The open end of a robot's forearm tube shows a drive board and its cables, and needs a removable cover. The tube is 101 mm across outside and has an 82 mm opening in its end face. Three M3 threads lie in that face on a 90 mm circle, at 60°, 180° and 300°. The wrist swings past about 40 mm in front of the face, and people work beside the arm, so nothing should catch a sleeve or a finger. The cover comes off sideways after no more than 25 mm of straight travel. It carries no load beyond a hand's push; dry indoor air, 100 pieces a year.

At 100 a year a mould would not pay, so the cover is printed in PA12 from nylon powder; that also allows the hollow back without extra work.

It is a disc 100 mm across and 4 mm thick, 0.5 mm inside the tube's edge all round, so a small offset does not show as a step. The outer edge is rounded to 2 mm for sleeves and fingers.

A spigot 79 mm across dips 2 mm into the 82 mm opening. It finds the place roughly, with 1.5 mm to spare all round, and the screws do the rest. So short a spigot is free after 2 mm of travel, and the cover can leave sideways.

Countersunk M3 screws lie flush. Full thickness stays under their heads, while the middle is hollowed to 2.5 mm to save powder and weight at the end of the arm.

The part in FreeCAD (millimetres):

```python
"""Tube cover."""

import math
import FreeCAD as App
import Part
from FreeCAD import Vector

TUBE_R = 50.5
SMALL_CIRCLE = 90
SMALL_LIP_R = 41
SPIGOT_PLAY = 1.5
CLEAR = {2.5: 2.9, 3: 3.4, 4: 4.5, 5: 5.5, 6: 6.6, 8: 9, 10: 11}
SUNK_HEAD = {3: 6.72, 4: 8.96, 5: 11.2}


def ring(d, count, start=0):
    """Evenly spaced places on a circle."""
    return [(d / 2 * math.cos(a), d / 2 * math.sin(a)) for a in (math.radians(start + 360 * k / count) for k in range(count))]


def rounds(d, low, high, spots=((0, 0),)):
    return [Part.makeCylinder(d / 2, high - low, Vector(x, y, low)) for x, y in spots]


def sunk(d, top, spots):
    """90 degree seats for ISO 10642 heads."""
    r = SUNK_HEAD[d] / 2 + 1
    return [Part.makeCone(0, r, r, Vector(x, y, top + 1 - r)) for x, y in spots]


SMALL_SCREWS = ring(SMALL_CIRCLE, 3, 60)

plate = Part.makeCylinder(TUBE_R - 0.5, 4)
plate = plate.makeFillet(2, [e for e in plate.Edges if e.BoundBox.ZMin > 3.9])
spigot = Part.makeCylinder(SMALL_LIP_R - SPIGOT_PLAY, 2, Vector(0, 0, -2))
part = plate.fuse(spigot).removeSplitter()

part = part.cut(rounds(2 * (SMALL_LIP_R - SPIGOT_PLAY) - 4.4, -2, 1.5))
part = part.cut(rounds(CLEAR[3], -2, 4, SMALL_SCREWS))
part = part.cut(sunk(3, 4, SMALL_SCREWS))

result = part.removeSplitter()
Part.show(result)
```
